- A toothed belt brings a small motor's motion to the head of an arm. This part takes it off the belt and passes it to a gear, which lifts vials.
- Heights from the lower end of its hub; the hub may be 11.6 mm long.
- Runs on a fixed steel axle, 3.03 mm across, without oil.
- Gear: PA6, module 0.5, 60 teeth, 20 mm between centres, teeth from 0.5 to 4.5 mm. The ratio is 3:1.
- Belt: GT2, 4 mm wide, running from 7 to 11 mm. The motor's pulley has 16 teeth and the belt stage is 1:1.
- Belt and gear must not touch.
- A ring in the housing at 12 mm stops the belt running off the outer end.
- Torque up to 25 N mm; a little over one turn per lift.
- 3,000 a year.

Pinion and pulley always turn together, so one moulding saves a joint between them. Acetal runs dry on the steel axle and, as a different plastic, wears little against the PA6 gear.

The ratio gives a 20-tooth pinion, 10 mm at the pitch line. It is 5.3 mm long and so covers the gear's face at both sides. From 25 N mm each tooth takes 5 N; over 4 mm of face that is about 8 MPa (5 / (4 × 0.5 × 0.32)).

The pulley has 16 teeth and is 5 mm long, 1 mm more than the belt is wide. Between the two a 13 mm flange, 1.3 mm thick, guides the belt's inner edge and keeps it off the gear.

There is no flange at the outer end, as the housing's ring holds the belt there. So the mould can part at the one flange and draw the pinion to one side and the pulley to the other, without slides. The 3.2 mm bore leaves 0.17 mm of play on the axle.

The model, in FreeCAD:

```python
"""Pinion pulley."""

import FreeCAD as App
import Part
from FreeCAD import Vector
from math import acos, cos, degrees, pi, radians, sin, tan

DRAFT = 0.6
FINE_MODULE = 0.5
LIFT_PINION_TEETH = 20
PULLEY_TEETH = 16
PULLEY_R = 4.84
FLANGE_AT = (5.3, 6.6)
HUB_L = 11.6
Z = Vector(0, 0, 1)


def polar(r, angle):
    return Vector(r * cos(radians(angle)), r * sin(radians(angle)), 0)


def boss(d, z0, z1, angle=DRAFT):
    """A round boss, d across at z1 and wider by its draft at z0."""
    root = d / 2 + (z1 - z0) * tan(radians(angle))
    return Part.makeCone(root, d / 2, z1 - z0, Vector(0, 0, z0))


def gear(module, teeth, tip=1, root=1.25, play=0.1):
    """A 20 degree involute wheel with a tooth on +X; tip, root and play are in modules."""
    pitch = module * teeth / 2
    base, top, foot = pitch * cos(radians(20)), pitch + tip * module, pitch - root * module

    def flank(r, side, k):
        roll = acos(min(base / r, 1))
        half = (pi / 2 - play) / teeth + tan(radians(20)) - radians(20) - tan(roll) + roll
        return polar(r, 360 * k / teeth + side * degrees(half))

    def line(a, b):
        return Part.LineSegment(a, b).toShape()

    start = max(base, foot)
    edges = []
    for k in range(teeth):
        if base > foot:
            edges.append(line(flank(foot, -1, k), flank(base, -1, k)))
        edges.append(Part.Arc(flank(start, -1, k), flank(pitch, -1, k), flank(top, -1, k)).toShape())
        edges.append(line(flank(top, -1, k), flank(top, 1, k)))
        edges.append(Part.Arc(flank(top, 1, k), flank(pitch, 1, k), flank(start, 1, k)).toShape())
        if base > foot:
            edges.append(line(flank(base, 1, k), flank(foot, 1, k)))
        edges.append(line(flank(foot, 1, k), flank(foot, -1, (k + 1) % teeth)))
    return Part.Face(Part.Wire(edges))


def pulley_section(z0, z1):
    section = Part.makeCylinder(PULLEY_R, z1 - z0, Vector(0, 0, z0))
    groove = Part.makeCylinder(0.6, z1 - z0 + 2, Vector(PULLEY_R - 0.15, 0, z0 - 1))
    return section.cut([groove.rotated(Vector(), Z, 360 * i / PULLEY_TEETH) for i in range(PULLEY_TEETH)])


pinion = gear(FINE_MODULE, LIFT_PINION_TEETH).extrude(Vector(0, 0, FLANGE_AT[0]))
pinion = pinion.rotated(Vector(), Z, 180 / LIFT_PINION_TEETH)
pulley = pinion.multiFuse([boss(13, *FLANGE_AT), pulley_section(FLANGE_AT[1], HUB_L)])
pulley = pulley.cut(Part.makeCylinder(1.6, HUB_L + 2, Vector(0, 0, -1)))

result = pulley.removeSplitter()
Part.show(result)
```
